- This part gives the lid of a robot's battery box something to seal and screw against.
- Datum: the centre of the box's open top, level with the upper edge of its walls; x across, y along.
- Box: 3 mm steel walls, 224 × 854 mm inside.
- Lid: 2 mm sheet with ten M6 × 12 screws, at x = ±101 mm and y = 0, ±200 and ±400 mm.
- Between them lies a soft foam gasket, 3 mm thick, squeezed to 2 mm; it pushes back with about 0.05 N/mm² and must run round without a gap.
- Two batteries, each 175 mm in x and 260 mm in y, stand side by side along y and must lift straight out.
- Nothing may hang more than 20 mm below the walls' edge.
- Spray, mud and some battery gas. 30 a year.

The batteries settle the opening. They are 175 mm wide, so I leave 180 mm, and the 224 mm between the walls then gives a rim 22 mm wide on every side. That is a good seat for foam, and the screw line at 101 mm falls in the middle of it.

I cut the frame in one piece by laser from 6 mm S235, which welds to the box. Four separate bars would save sheet, but put a joint under the gasket at each corner.

The thickness comes from the threads. An M6 × 12 screw loses 4 mm to lid and squeezed gasket, and the rest fills all 6 mm of thread, one diameter. The gasket's 45,500 mm² push back with about 2.3 kN, or 230 N a screw, which is little for that thread. The inner corners have a 6 mm radius.

The model, in build123d:

```python
"""Rear box rail."""

from build123d import *

SIDES = (-1, 1)  # the two long sides, at -x and +x
REAR_BOX = (230, 860, 290)
REAR_BOX_T = 3
REAR_RIM = 22
REAR_LID_SCREWS = [(s * (REAR_BOX[0] / 2 - REAR_BOX_T - REAR_RIM / 2), y) for s in SIDES for y in range(-400, 401, 200)]


def holes(points, d, mode=Mode.SUBTRACT):
    with Locations(*[tuple(p) for p in points]):
        Circle(d / 2, mode=mode)


screw = 6
t = -6

length, width = REAR_BOX[0] - 2 * REAR_BOX_T, REAR_BOX[1] - 2 * REAR_BOX_T
with BuildPart() as rim:
    with BuildSketch():
        Rectangle(length, width)
        RectangleRounded(length - 2 * REAR_RIM, width - 2 * REAR_RIM, 6, mode=Mode.SUBTRACT)
        holes(REAR_LID_SCREWS, screw)
    extrude(amount=t)

result = rim.part
```
